- Permanently closes the open end of a drilling in a vacuum gauge's brass body.
- Datum: the mouth of the drilling, on its axis.
- The drilling is 2.2 mm in diameter. The forged face round it falls away by 3 degrees to either side.
- A 1.2 mm side hole meets the drilling, centred 2.9 mm below the mouth. It must stay open once the drilling is closed.
- Free height above the mouth: 2.5 mm.
- Load: 1 bar, pressing the plug inward.
- Air or nitrogen, -20 to 60 °C; nothing loose or oily may stay inside.
- 100,000 a year.

Atmosphere pushes the plug in with only 0.1 x π/4 x 2.2² = 0.4 N, so the joint is sized for sealing and easy soldering. The main risk is a plug that slides down and covers the side hole.

A head 3 mm across and 0.5 mm thick prevents that. It is wider than the drilling and stops the plug at the mouth. The shank is 1.3 mm long and ends about 1 mm short of the side hole's edge. At 2.1 mm in diameter it leaves 0.05 mm all round for solder to creep in.

Brass C260 solders readily and expands much like the body. The plain two-step shape is cold headed from wire with almost no scrap.

CAD program (FreeCAD, mm):

```python
"""Plug. Its head keeps it clear of the side hole while the solder runs.

z = 0 is the drilling's mouth and +z points into the drilling, so the head lies at negative z.
"""

import FreeCAD as App
import Part
from FreeCAD import Vector

BORE_D = 2.2
SOLDER_GAP = 0.05
PLUG_L, PLUG_HEAD, PLUG_HEAD_H = 1.3, 3, 0.5

head = Part.makeCylinder(PLUG_HEAD / 2, PLUG_HEAD_H, Vector(0, 0, -PLUG_HEAD_H))
plug = Part.makeCylinder(BORE_D / 2 - SOLDER_GAP, PLUG_L)

result = head.fuse(plug).removeSplitter()
Part.show(result)
```
